A robot's forearm turns on a roll drive. This part joins the drive's output to the cage of motors above it, and holds the main circuit board between them. Heights count from the output's face, x and y from its axis.

- Drive output, 40 mm across: six M3 screws on a 30 mm circle, the first 30 degrees from x; a round 3 mm dowel at (15, 0) and a 3 mm diamond pin, relieved along x, at (-15, 0). Cables rise through its 12 mm hollow shaft and twist there.
- Circuit board, 67 x 56 mm, underside at 6.5 mm: M2.5 screws at (±29.5, ±15). The pins of its supply socket stick out below, around (-17, 0).
- Cage, sole at 17 mm: M3 screws at (±39, ±18); a round 3 mm dowel at (-37, 0) and a 3 mm diamond pin, relieved along x, at (37, 0).
- Loads: 9 N m about the axis and 300 N of pull along it.
- Dry indoor use; 10,000 a year.

The part is a plate with ten supports at two heights, all facing up. That suits die casting in A380: the underside is the parting face, and every post and recess opens upward with 1.2 degrees of draft. Only holes and threads are cut.

The plate is 86 x 45 mm and 5.2 mm thick. A round recess in the middle leaves 3 mm, so the drive's screw heads, 1.65 mm high, sink in and stay clear of the board. A second recess clears the socket's pins.

Four posts carry the cage's screws, and two more its dowels. The screw posts stand 43 mm from the axis, so 9 N m puts 52 N on each. Over the 11.8 mm that stands free this gives 52 x 11.8 / 34 mm³ = 18 MPa at the root of a 7 mm post. Four short posts hold the board. The 12 mm centre bore takes a rubber sleeve for the cables.

CAD program (FreeCAD, mm):

```python
"""Forearm base."""

import math
import FreeCAD as App
import Part
from FreeCAD import Vector

DRAFT = 1.2
LEAD_IN = 0.3
ROOT_R = 0.5
Z = Vector(0, 0, 1)
PIN_D = 3
PIN_FREE = 0.02
DRIVE_Z = 18
DRIVE_H = 24
OUTPUT_D = 40
OUTPUT_CIRCLE = 30
DRIVE_BORE = 12
BASE_Z = DRIVE_Z + DRIVE_H
BASE_T = 3
BASE_RIM = 5.2
BASE_HALF = (43, 22.6)
DECK_Z = 59
MAIN_BOARD_Z = 48.5
MAIN_BOARD_HOLES = [(x, y) for x in (-29.5, 29.5) for y in (-15, 15)]
POSTS = [(x, y) for x in (-39, 39) for y in (-18, 18)]
RAIL_DOWELS = [(x, 0) for x in (-37, 37)]


def polar(r, angle):
    return r * math.cos(math.radians(angle)), r * math.sin(math.radians(angle))


def box(u0, u1, v0, v1, z, radius):
    """A rectangle with rounded corners, at the height z."""
    centres = [(u1 - radius, v1 - radius), (u0 + radius, v1 - radius), (u0 + radius, v0 + radius), (u1 - radius, v0 + radius)]
    arcs = [Part.makeCircle(radius, Vector(x, y, z), Z, 90 * k, 90 * k + 90) for k, (x, y) in enumerate(centres)]
    edges = []
    for arc, following in zip(arcs, arcs[1:] + arcs[:1]):
        edges += [arc, Part.makeLine(arc.Vertexes[-1].Point, following.Vertexes[0].Point)]
    return Part.Wire(edges)


def block(u0, u1, v0, v1, start, end, radius):
    """A rounded box from start to end; it narrows by the draft."""
    inset = abs(end - start) * math.tan(math.radians(DRAFT))
    outlines = [box(u0, u1, v0, v1, start, radius),
                box(u0 + inset, u1 - inset, v0 + inset, v1 - inset, end, radius - inset)]
    return Part.makeLoft(outlines, True, True)


def post(spot, start, end, radius):
    """A round from start to end; it narrows by the draft."""
    height = abs(end - start)
    inset = height * math.tan(math.radians(DRAFT))
    return Part.makeCone(radius, radius - inset, height, Vector(*spot, start), Z * (1 if end > start else -1))


def pocket(core, end):
    """A die's core: a prism with a rounded end."""
    return core.makeFillet(ROOT_R, [e for e in core.Edges if all(abs(v.Z - end) < 1e-5 for v in e.Vertexes)])


def hole(at, d, depth):
    return Part.makeCylinder(d / 2, depth + 0.2, Vector(*at) + Z * 0.2, -Z)


def tapped(at, size, depth):
    pitch = {2.5: 0.45, 3: 0.5}[size]
    return [hole(at, size - pitch, depth + 3 * pitch), hole(at, size, depth)]


def dowel_hole(at, depth):
    size = PIN_D + PIN_FREE
    wide, narrow = round(size + 2 * LEAD_IN, 1) / 2 + 0.3, round(size - 0.2, 1) / 2 - 0.1
    return [hole(at, size, depth), Part.makeCone(wide, narrow, wide - narrow, Vector(*at) + Z * 0.3, -Z)]


CLEAR_M3 = 3.4


def cast_forearm_base():
    """Turns with the roll drive, and carries the main board and the cage."""
    long, wide = BASE_HALF
    base = block(-long, long, -wide, wide, 0, BASE_RIM, 5)
    base = base.cut(pocket(post((0, 0), BASE_RIM + 1, BASE_T, OUTPUT_D / 2 - 1), BASE_T))  # room for the screws' heads
    base = base.cut(pocket(block(-33, 0, -8, 8, BASE_RIM + 1, BASE_T, 3), BASE_T))  # and for the supply socket's pins
    base = base.removeSplitter()
    posts = []
    for spots, top, radius in ((POSTS, DECK_Z, 3.6), (RAIL_DOWELS, DECK_Z, 3.3), (MAIN_BOARD_HOLES, MAIN_BOARD_Z, 2.9)):
        posts += [post(spot, 1, top - BASE_Z, radius) for spot in spots]
    return base.multiFuse(posts).removeSplitter()


def circle_spots(d, count, first=0):
    return [polar(d / 2, first + 360 * k / count) for k in range(count)]


OUTPUT_SCREWS, OUTPUT_DOWELS = circle_spots(OUTPUT_CIRCLE, 6, 30), circle_spots(OUTPUT_CIRCLE, 2)


def base_holes():
    holes = [hole((0, 0, BASE_T), DRIVE_BORE, 8)]
    holes += [hole((*spot, BASE_T), CLEAR_M3, 5) for spot in OUTPUT_SCREWS]
    for spot in OUTPUT_DOWELS:
        holes += dowel_hole((*spot, BASE_T), 5)
    for spot in POSTS:
        holes += tapped((*spot, DECK_Z - BASE_Z), 3, 6)
    for spot in RAIL_DOWELS:
        holes += dowel_hole((*spot, DECK_Z - BASE_Z), 6.5)
    for spot in MAIN_BOARD_HOLES:
        holes += tapped((*spot, MAIN_BOARD_Z - BASE_Z), 2.5, 7.5)
    return holes


piece = cast_forearm_base()
for bore in base_holes():
    piece = piece.cut(bore)

result = piece.removeSplitter()
Part.show(result)
```
